This part turns our toy car into a boat. Datum: the foremost point of the car's frame, on its underside; x runs aft, z up. The frame is 205 x 99 mm in plan with rounded corners, and 4 mm deep. Eight studs stand 1.9 mm proud of its edge, near x = 4, 65, 146 and 202 on both sides. Wheels hang down to z = −11.5: a rear pair at x = 124, reaching 36 mm to each side, and a castor at x = 42 that sweeps a 19 mm radius. A spine 12 mm wide ends at z = −9 between x = 101 and 143, and needs support.

Car and drone weigh 52 g. Air thrust of 0.37 N pulls forward 43.5 mm above the datum. A child presses the car in and lifts it out. Use is on still water, with bumps. The boat may measure 300 x 130 mm. We need 100,000 a year.

The hull must float 52 g, grip the car and survive bumps, so it is one block of EPP bead foam at 35 g/l, moulded with steam. It floats even with its well full of water, and it needs no clips.

It is 271 x 117 mm. The flat bottom is about 150 cm², so 65 g all up sinks it by 65 / 150 = 0.43 cm at most. Thrust acts 65 mm above the keel and moves the support forward by 0.37 x 65 / 0.64 = 38 mm. The bow therefore runs 58 mm ahead of the car's pocket.

The pocket leaves 0.8 mm round the frame, so the studs bite 1.1 mm into the foam. The frame rests on a ledge. Below it a well goes 12.5 mm deeper, 1 mm clear of the wheels, with 9 mm of foam left over the flat bottom. A raised pad in the well carries the spine. Walls lean for release, and the gunwale is rounded.

CAD program (FreeCAD, mm):

```python
"""Hull. x runs aft from the bow, y to starboard, z up from the keel; the brief's datum lies at x = 59, y = 0, z = 21.5."""

import math
import FreeCAD as App
import Part
from FreeCAD import Vector

HULL_HIGH, CHINE_Z, TUMBLEHOME, SHEER_RISE = 27, 16.5, 0.6, 2
WAIST_XS, QUARTER_XS = (129.5, 134.5), (196.5, 202.5)
HULL_PLAN = [(-1.4, 0, 5), (29, 34, 130), (76, 56.2, 80), (104, 57.4, 100), (WAIST_XS[0], 58.8, 4), (WAIST_XS[1], 56.2, 4), (164, 56.3, 100), (QUARTER_XS[0], 56, 4), (QUARTER_XS[1], 57.6, 4),
             (256.5, 56.6, 29), (278, 0, 95)]
GUNWALE_R, GUNWALE_INNER_R = 2.8, 1.8
WATERLINES = [(10, [(21, 0, 5), (42, 32, 36), (70, 35, 80), (90, 35.5, 70), (124, 46.5, 40), (138, 49.6, 40), (164, 55.7, 90), (QUARTER_XS[0], 55.7, 4), (QUARTER_XS[1], 57.3, 4), (256.3, 56.3, 29), (277.7, 0, 95)]),
              (0.8, [(27, 0, 6), (43, 39, 24), (70, 40.5, 80), (88, 40.5, 70), (122, 50.5, 50), (138, 52.3, 60), (164, 55.6, 90), (QUARTER_XS[0], 54, 4), (QUARTER_XS[1], 55.2, 4), (257, 55, 26), (277.6, 0, 95)]),
              (0, [(48, 0, 8), (57, 20, 14), (72, 22, 40), (86, 23, 50), (120, 33, 60), (138, 37, 60), (164, 43.5, 90), (QUARTER_XS[0], 41, 4), (QUARTER_XS[1], 42, 4), (258, 43, 19), (269, 0, 78)])]
FOREDECK_PLAN = [(8, 0, 1), (35, 26, 130), (63, 40.5, 1), (52, 20, 60), (50.5, 0, 80)]
FOREDECK_Z = 24.5
POCKET_PLAN = [(56.5, 0, 90), (64, 38, 14), (92, 49, 60), (160, 50.5, 1500), (256, 49, 20), (268.5, 0, 110)]
LEDGE_Z, WELL_Z = 21.5, 9
WELL_PLAN = [(66, 0, 0), (69, 25, 12), (104, 36, 30), (140, 42, 60), (254, 42, 14), (258, 0, 0)]
RIB_Z = 12.5
CATCH_X = 191


def corners_of(half):
    """The whole plan from its starboard half."""
    return [(x, -y, *rest) for x, y, *rest in half] + [c for c in half[::-1] if c[1]]


def outline(corners, inset=0.0, z=0.0):
    """A closed wire of lines and arcs through corners (x, y, radius), drawn in by inset."""
    spots = [Vector(c[0], c[1], z) for c in corners]
    hand = math.copysign(1, sum(a.cross(b).z for a, b in zip(spots, spots[1:] + spots[:1])))
    turns = []
    for k, (_, _, r) in enumerate(corners):
        spot = spots[k]
        u, v = (spot - spots[k - 1]).normalize(), (spots[(k + 1) % len(spots)] - spot).normalize()
        bend = u.cross(v).z * hand
        if abs(bend) < 1e-6:
            continue
        spot = spot + Vector(-u.y - v.y, u.x + v.x, 0) * (hand * inset / (1 + u.dot(v)))
        r = max(r - math.copysign(1, bend) * inset, 0.1) if r else 0
        half = math.acos(u.dot(v)) / 2
        reach = r * math.tan(half)
        turns.append((spot - u * reach, spot + (v - u).normalize() * (r * (1 / math.cos(half) - 1)), spot + v * reach, r))
    edges = []
    for (a, mid, b, r), after in zip(turns, turns[1:] + turns[:1]):
        if r:
            edges.append(Part.Arc(a, mid, b).toShape())
        edges.append(Part.makeLine(b, after[0]))
    return Part.Wire(edges)


def stack(corners, *levels):
    """A drafted body on that outline, through levels (z, inset)."""
    return Part.makeLoft([outline(corners, inset, z) for z, inset in levels], True, True)


def oblong(w, h, r, x=0, y=0):
    return [(x + i * w / 2, y + j * h / 2, r) for i, j in ((-1, -1), (1, -1), (1, 1), (-1, 1))]


def side_cut(profile, half=20):
    """All within a side view of corners (x, z, radius)."""
    return stack(profile, (-half, 0), (half, 0)).rotated(Vector(0, 0, 0), Vector(1, 0, 0), 90)


def underbody(grow=0.0, steps=10):
    """The hull from its chine to its keel, grown by so much."""
    heights, plans = zip((CHINE_Z, HULL_PLAN), *WATERLINES)
    rings = []
    for t in (k / steps for k in range(steps + 1)):
        blend = lambda sizes: sum(math.comb(3, k) * t**k * (1 - t) ** (3 - k) * size for k, size in enumerate(sizes))
        plan = [tuple(map(blend, zip(*corner))) for corner in zip(*plans)]
        rings.append(outline(corners_of(plan), -grow, blend(heights) - grow))
    return Part.makeLoft(rings, True, False, False, 8)


def rim(shape, tool, z):
    """The edges above z that the tool has left in the shape."""
    found = []
    for edge in shape.Edges:
        mid = edge.valueAt((edge.FirstParameter + edge.LastParameter) / 2)
        if mid.z > z and tool.distToShape(Part.Vertex(mid))[0] < 0.005:
            found.append(edge)
    return found


high, (x0, x1) = HULL_HIGH + SHEER_RISE, WAIST_XS
sheer = [(-10, CHINE_Z - 1, 0), (290, CHINE_Z - 1, 0), (290, high, 0), (x1 + 3, high, 12), (x0 - 4, HULL_HIGH, 12), (-10, HULL_HIGH, 0)]

hull = stack(corners_of(HULL_PLAN), (CHINE_Z, 0), (high + 0.3, TUMBLEHOME))
hull = hull.common(side_cut(sheer, 70))
# the gunwale, without the straight edges that run across the deck
gunwale = [e for e in hull.Edges if min(v.Z for v in e.Vertexes) > HULL_HIGH - 0.1 and e.Length < 100]
hull = hull.makeFillet(GUNWALE_R, gunwale)

pocket = stack(corners_of(POCKET_PLAN), (LEDGE_Z, 0), (high + 1, -0.2))
hull = hull.cut(pocket)
hull = hull.makeFillet(GUNWALE_INNER_R, rim(hull, pocket, HULL_HIGH - 1))

foredeck = stack(corners_of(FOREDECK_PLAN), (FOREDECK_Z, 0.8), (HULL_HIGH + 0.2, -0.5))
hull = hull.cut(foredeck)
hull = hull.makeFillet(GUNWALE_INNER_R, rim(hull, foredeck, HULL_HIGH - 0.1))

hull = hull.fuse(underbody())
hull = hull.cut(stack(corners_of(WELL_PLAN), (WELL_Z, 3), (WELL_Z + 2, 1), (LEDGE_Z + 1, 0)))
hull = hull.fuse(stack(oblong(36, 22, 5, CATCH_X), (WELL_Z, -0.5), (RIB_Z, 0)))  # bears the chassis under the cradle

result = hull.removeSplitter()
Part.show(result)
```
